Students load small parts into this removable lower half of a drone's round payload can, then lock it on from below with one short turn, without tools. It is 73 mm high below the seam and up to 150 mm across; above the seam it enters a fixed collar of 145 mm bore and 148.6 mm outside diameter, whose three evenly spaced 20° lugs reach in to 141.4 mm, are 2 mm high at their inner edge and slope upwards at 45° behind it, with 11 mm of height free. The load is 0.15 kg, held at 3 g, on a foam liner 136 mm across; the drone also lands on the cup with up to 59 N, and ten are made a year.

It must close by hand and not shake open, so the neck carries a bayonet with a catch. Three lugs reach 144.4 mm and overlap the collar's by 1.5 mm. A stop ends the turn. Its back is a ramp, so a cup turned the wrong way is pushed off instead of seeming locked. The catch stands 0.8 mm into the path of one collar lug; pressing the marked thumb pad below it bends the wall in and frees it. A cone on the neck finds the collar, and an arrow shows the way.

Landing load goes from the wall into the shoulder and the collar's rim, past the lugs.

The floor is 2 mm and the wall 2 mm at the ribs. Twenty panels, 0.8 mm deep, leave 1.2 mm behind them, save mass and give the hand a grip.

PETG is tough and bends at the catch. Printed floor down, the shoulder and lugs lean at 45° and need no support.

CAD program (CadQuery, mm):

```python
"""Cup. The ribbed lower part of the can; its neck twists into the collar like a jar, clockwise from below."""

from math import cos, pi, radians, sin
import cadquery as cq

CAN_R = 75
SEAM_Z = 73
PANELS, PANEL_R, PANEL_RIB = 20, 74.2, 1.6
CUP_BORE_R, CUP_FLOOR, NECK_R, NECK_WALL, NECK_H = 73, 2, 70.4, 1.6, 7
CONE_W, CONE_H = 2.4, 4                                                      # the neck's lead-in
COLLAR_BORE_R = 72.5
LUGS = 3
LUG_ANGLE = 20
LUG_LAND = 2
PLAY = 0.3
LUG_GAP = 0.4
CATCH = 0.8
RAMP_ANGLE, CATCH_LUG, THUMB_ANGLE, THUMB_D, THUMB_Z, ARROW_Z = 30, 240, 252, 10, 63, 50
AXIS = (0, 0, 0), (0, 0, 1)

bore, top, lug_r = NECK_R - NECK_WALL, SEAM_Z + NECK_H, COLLAR_BORE_R - PLAY
lug_z = SEAM_Z + LUG_LAND - PLAY + LUG_GAP
cup = (
    cq.Workplane("XZ")
    .polyline([(0, 0), (CAN_R - 0.5, 0), (CAN_R, 0.5), (CAN_R, SEAM_Z - 1), (CAN_R - 1, SEAM_Z), (NECK_R, SEAM_Z), (NECK_R, top),
               (NECK_R - CONE_W, top + CONE_H), (bore - CONE_W, top + CONE_H), (bore, top), (bore, SEAM_Z - 2),
               (CUP_BORE_R, SEAM_Z - 2 - CUP_BORE_R + bore), (CUP_BORE_R, CUP_FLOOR + 1.5), (CUP_BORE_R - 1.5, CUP_FLOOR), (0, CUP_FLOOR)])
    .close()
    .revolve(360, (0, 0), (0, 1))
)

# Shallow panels with bevelled edges, between narrow ribs
outline = (
    cq.Sketch()
    .rect(2 * CAN_R * sin(pi / PANELS) - PANEL_RIB - 2.2, SEAM_Z - 8)
    .vertices()
    .fillet(2)
)
panel = (
    cq.Workplane("YZ", origin=(CAN_R * cos(pi / PANELS) - 1, 0, SEAM_Z / 2))
    .placeSketch(outline)
    .extrude(2.2, taper=-45)
    .cut(cq.Workplane("XY").circle(PANEL_R).extrude(SEAM_Z).rotate(*AXIS, 180))
)
for i in range(PANELS):
    cup = cup.cut(panel.rotate(*AXIS, i * 360 / PANELS))

# Bayonet: three lugs, each with a stop at its end. The stop's back is a ramp: turned the wrong way, the cup is pushed off
run = NECK_R * sin(radians(RAMP_ANGLE / 2)) - 1
ramp = (
    cq.Workplane("YZ")
    .polyline([(-run, SEAM_Z), (run + 2, SEAM_Z), (run + 2, top), (run, top)])
    .close()
    .extrude(CAN_R)
)
stop = (
    cq.Workplane("XZ")
    .polyline([(NECK_R - 0.5, SEAM_Z), (lug_r, SEAM_Z), (lug_r, top - 1.5), (NECK_R - 0.5, top)])
    .close()
    .revolve(RAMP_ANGLE, (0, 0), (0, 1))
    .rotate(*AXIS, -RAMP_ANGLE / 2)
    .intersect(ramp)
)
lug = (
    cq.Workplane("XZ")
    .polyline([(NECK_R - 0.5, lug_z - 0.5), (lug_r, lug_z + lug_r - NECK_R), (lug_r, top - 1.5), (NECK_R - 0.5, top)])
    .close()
    .revolve(LUG_ANGLE + 1, (0, 0), (0, 1))
)
for i in range(LUGS):
    cup = cup.union(stop.rotate(*AXIS, i * 360 / LUGS - (LUG_ANGLE + RAMP_ANGLE) / 2 - 0.1))
    cup = cup.union(lug.rotate(*AXIS, i * 360 / LUGS - LUG_ANGLE / 2 - 1))

# The catch, which the collar's lug rides over; the pad where a thumb presses the wall in to free it; the arrow of the way to close
catch = (
    cq.Workplane("XY", origin=(NECK_R, 0, SEAM_Z))
    .polyline([(-0.5, 0), (PLAY + CATCH, 0), (PLAY + CATCH, 1), (-0.5, 5.5)])
    .close()
    .extrude(LUG_LAND)
    .rotate(*AXIS, CATCH_LUG + LUG_ANGLE / 2 + 0.4)
)
pad = (
    cq.Workplane("YZ", origin=(PANEL_R - 0.4, 0, THUMB_Z))
    .circle(THUMB_D / 2)
    .extrude(1, taper=45)
    .rotate(*AXIS, THUMB_ANGLE)
)
arrow = (
    cq.Workplane("YZ", origin=(PANEL_R - 0.4, -1, ARROW_Z))
    .polygon(3, 12)
    .extrude(1, taper=45)
    .rotate(*AXIS, THUMB_ANGLE)
)

result = cup.union(catch).union(pad).union(arrow)
```
